- A push rod inside a robot finger: it curls the fingertip as the finger bends.
- Pin centres 28.2 mm apart, axes parallel.
- Lower end: a fixed bronze eye, 3.2 mm wide and 4.8 mm across, on a 2 mm dowel. The slot round it is 6.8 mm wide.
- Upper end: a 1.5 mm dowel held in the fingertip's hub, in a slot 4.6 mm wide. A spring leg of 0.5 mm wire passes beside the strut's end in the same slot.
- The spring's coil, 5.6 mm across, lies round the joint axis, 4.8 mm from the upper pin. The strut must pass it with the finger fully closed, 72° at the root and about 92° at the tip.
- Push: up to 130 N.
- Seen through windows in the finger, unpainted; indoor air.
- 1,000 a year.

The eye is fixed and narrow, so the lower end is a fork astride it: 6.4 mm wide with a 3.4 mm gap, which leaves 0.1 mm each side of the eye and 0.2 mm to the slot. The dowel is pressed into the fork and turns in the bronze, where wear belongs.

At the top, a 3 mm head leaves 0.8 mm on each side, enough for the spring's leg. Its hole has 0.03 mm of play on the dowel.

A straight bar would run into the coil when the finger closes, so the shank bows 1.4 mm toward the back near its top. The push then bends it. 130 N at about 1.3 mm on a neck of 2.4 x 2.3 mm gives 80 MPa, and 24 MPa of direct stress on top, about 105 MPa. Stainless 304 bears that and needs no coating where it shows.

A fork, a bow and a tapering neck in one small piece suit investment casting. Both eyes are cast solid, then drilled and reamed in one jig, which fixes their distance.

The model, in CadQuery:

```python
"""Index strut."""

import math
import cadquery as cq

FIRST = 28.5  # knuckle to middle joint
ANCHOR = (-5.2, -3)  # y, z of the strut's fixed pin from the knuckle
LEVER = (2.2, -4.3)  # y, z of the strut's upper pin from the middle joint
ANCHOR_PIN_D, LEVER_PIN_D = 2, 1.5
ANCHOR_EYE_R, LEVER_EYE_R = 2.3, 1.8
FORK_W, FORK_GAP, STRUT_NECK, STRUT_HEAD = 6.4, 3.4, 2.4, 3
STRUT_CROOK = 1.4  # takes the strut round the coil when the finger is closed
BRONZE_EYE_D = 4.8
RUNNING = 0.03
DOWEL_PRESS = 0.01
LEAD_IN = 0.3


def strut_length():
    """Length of the line between a strut's pins."""
    return math.hypot(LEVER[0] - ANCHOR[0], FIRST + LEVER[1] - ANCHOR[1])


def cross_rod(d, z=0, width=40):
    return cq.Workplane("YZ").center(0, z).circle(d / 2).extrude(width / 2, both=True)


def strut_casting():
    n = strut_length()
    width = FORK_W + 2
    knee = (STRUT_CROOK + 1.2, n - 4)
    hollow = (STRUT_CROOK - 1.1, n - 3.4)
    shank = (
        cq.Workplane("YZ")
        .polyline([(-2.2, 0.6), (0.6, 0), (0.6, 5), knee, (1.5, n + 0.6), (-1, n - 1), hollow, (-1.35, 8), (-1.35, 6)])
        .close()
        .extrude(width / 2, both=True)
        .edges(cq.selectors.NearestToPointSelector((0, *knee)))
        .fillet(8)
        .edges(cq.selectors.NearestToPointSelector((0, *hollow)))
        .fillet(3)
    )
    side = shank.union(cross_rod(2 * ANCHOR_EYE_R, 0, width)).union(cross_rod(2 * LEVER_EYE_R, n, width))

    half = [
        (FORK_W / 2, -3),
        (FORK_W / 2, 2.8),
        (STRUT_NECK / 2, 10.5),
        (STRUT_NECK / 2, n - 3.6),
        (STRUT_HEAD / 2, n - 2.2),
        (STRUT_HEAD / 2, n + 3),
    ]
    plan = (
        cq.Workplane("XZ")
        .polyline(half + [(-x, z) for x, z in reversed(half)])
        .close()
        .extrude(5, both=True)
        .edges(cq.selectors.BoxSelector((-4, -1, 2.7), (4, 1, 2.9)))
        .fillet(4)
        .edges(cq.selectors.BoxSelector((-4, -1, 10.4), (4, 1, 10.6)))
        .fillet(6)
    )

    gap = (
        cq.Workplane("XY", origin=(0, 0, -4))
        .box(FORK_GAP, 10, 4 + BRONZE_EYE_D / 2 + 0.4, centered=(True, True, False))
        .edges("|Y")
        .edges(">Z")
        .fillet(0.4)
    )
    return side.intersect(plan).cut(gap)


def make_strut():
    """Forked strut from the bronze eye to the fingertip's hub: it curls the tip as the finger bends. Its lower pin is pressed into the fork, and turns in the eye."""
    return (
        strut_casting()
        .cut(cross_rod(ANCHOR_PIN_D - DOWEL_PRESS))
        .cut(cross_rod(LEVER_PIN_D + RUNNING, strut_length()))
        # The chamfers at the mouths of the lower bore
        .faces("<X or >X")
        .edges(cq.selectors.RadiusNthSelector(0))
        .chamfer(LEAD_IN + DOWEL_PRESS / 2)
    )


result = make_strut()
```
